- Joins three solenoid valves to tubes: chuck vacuum, purge gas, pilot gas.
- Datum: cabinet floor under the middle valve; x along the row.
- Valves at x = 32 (vacuum), 0 (purge), -24 (pilot), 15 wide, 32 long. Sole ports at y = -5 (supply), 0 (vent), 5 (outlet); M3 screws at y = ±12.
- G1/8 fittings: supplies toward -y, outlets toward +y. One nitrogen inlet feeds purge and pilot; a G1/8 pressure switch reads it. A G1/8 vacuum sensor, 16 across, stands upright on the chuck's side of its valve.
- Vacuum and pilot vent through M5 silencers; purge needs none.
- Floor threads: M4 at (16, -14) and (-40, 32), for 35 mm screws.
- 0.5 MPa nitrogen; vacuum to 85 kPa below ambient; traces of solvent.
- 40 a year.

Drilled passages in one block replace a nest of tees. I mill it from 6061, 96 x 70 x 25, which stands traces of solvent bare.

Each valve gets a 5 mm passage from either side at mid-height. The two stop short of each other, with about 3 of metal between, and 2.8 risers lead up to the valve's outer ports. A 4 mm gallery from the end links the purge and pilot supplies, so nitrogen enters once, in the middle, and the switch takes the pilot's spare inlet. An M5 plug shuts the gallery.

The vents run higher, at z = 20, and leave 3.5 over the main passages. They go out at opposite ends to the silencers. Purge has no vent bore: the block's face closes that port.

The vacuum sensor screws in from above at y = 26, straight into the outlet passage and 2 clear of the valve. With the block 25 high, the M4 x 35 screws reach 10 into the floor.

The part in CadQuery (millimetres):

```python
"""Manifold. Supplies enter at -y and leave at +y. Chuck and pilot line vent through the middle port of their valves to the ends; the purge needs no vent."""

import math
import cadquery as cq

CLEAR = {2.5: 2.9, 3: 3.4, 4: 4.5, 5: 5.5, 6: 6.6, 8: 9}
G18, G18_PITCH, G18_DEPTH = 9.73, 0.907, 8  # ISO 228 G1/8
PITCH = {3: 0.5, 4: 0.7, 5: 0.8, 6: 1, 8: 1.25, G18: G18_PITCH, 10: 1.5, 12: 1, 14: 1}
DRILL_ANGLE = 140
MANIFOLD_L = 96
MANIFOLD_Y0 = -28
MANIFOLD_Y1 = 42
MANIFOLD_H = 25
PASSAGE_D, GALLERY_D, RISER_D, VENT_D, VENT_Z, SMALL_PORT, SMALL_PORT_DEPTH = 5, 4, 2.8, 3, 20, 5, 6
VACUUM_X, PURGE_X, PILOT_X, SOLENOID_PORT, SOLENOID_SCREW = 32, 0, -24, 5, 12
MANIFOLD_SCREWS = [(16, -14), (-40, 32)]


def drill(body, face, points, d, depth):
    """Holes that go in at each point of a face, against its normal."""
    return body.cut(face.pushPoints(points).circle(d / 2).extrude(-depth))


def drill_point(d):
    return d / 2 / math.tan(math.radians(DRILL_ANGLE / 2))


def core_size(d):
    return round(d - PITCH[d], 1)


def blind(body, face, points, d, depth):
    """Holes that end in the drill's point."""
    tool = (
        cq.Workplane("XZ")
        .polyline([(0, 0), (d / 2, 0), (d / 2, -depth), (0, -depth - drill_point(d))])
        .close()
        .revolve(360, (0, 0, 0), (0, 1, 0))
        .val()
    )
    return body.cut(face.pushPoints(points).eachpoint(lambda place: tool.moved(place), True))


def tap(body, face, points, d, depth):
    """Blind threads, drilled three pitches deeper."""
    body = drill(body, face, points, d, depth)
    return blind(body, face, points, core_size(d), depth + 3 * PITCH[d])


middle, stations = MANIFOLD_H / 2, (VACUUM_X, PURGE_X, PILOT_X)

# The faces that are drilled; local y is up on all the upright ones
front = cq.Workplane("XZ", origin=(0, MANIFOLD_Y0, 0))
back = cq.Workplane(cq.Plane((0, MANIFOLD_Y1, 0), (-1, 0, 0), (0, 1, 0)))
left = cq.Workplane(cq.Plane((-MANIFOLD_L / 2, 0, 0), (0, -1, 0), (-1, 0, 0)))
right = cq.Workplane("YZ", origin=(MANIFOLD_L / 2, 0, 0))
top = cq.Workplane("XY", origin=(0, 0, MANIFOLD_H))

inlets = [(x, middle) for x in stations]
outlets = [(-x, middle) for x in stations]
gallery = [(SOLENOID_PORT, middle)]
vent = [(0, VENT_Z)]

part = cq.Workplane("XY").box(
    MANIFOLD_L, MANIFOLD_Y1 - MANIFOLD_Y0, MANIFOLD_H, centered=(True, False, False)
).translate((0, MANIFOLD_Y0, 0))

# Threaded ports
part = tap(part, front, inlets, G18, G18_DEPTH)
part = tap(part, back, outlets, G18, G18_DEPTH)
part = tap(part, top, [(VACUUM_X, 26)], G18, G18_DEPTH)
part = tap(part, left, gallery + vent, SMALL_PORT, SMALL_PORT_DEPTH)
part = tap(part, right, vent, SMALL_PORT, SMALL_PORT_DEPTH)

# Passages, gallery and risers
part = blind(part, front, inlets, PASSAGE_D, -MANIFOLD_Y0 - SOLENOID_PORT + PASSAGE_D / 2)
part = blind(part, back, outlets, PASSAGE_D, MANIFOLD_Y1 - SOLENOID_PORT + PASSAGE_D / 2)
part = drill(part, left, gallery, GALLERY_D, MANIFOLD_L / 2 + PURGE_X)
part = drill(part, top, [(x, s * SOLENOID_PORT) for x in stations for s in (-1, 1)], RISER_D, middle)

# Vents
for x, end in ((VACUUM_X, right), (PILOT_X, left)):
    part = blind(part, end, vent, VENT_D, MANIFOLD_L / 2 - abs(x) + VENT_D)
    part = drill(part, top, [(x, 0)], RISER_D, MANIFOLD_H - VENT_Z)

# Screws
part = tap(part, top, [(x, s * SOLENOID_SCREW) for x in stations for s in (-1, 1)], 3, 6)
part = drill(part, top, MANIFOLD_SCREWS, CLEAR[4], MANIFOLD_H)

result = part
```
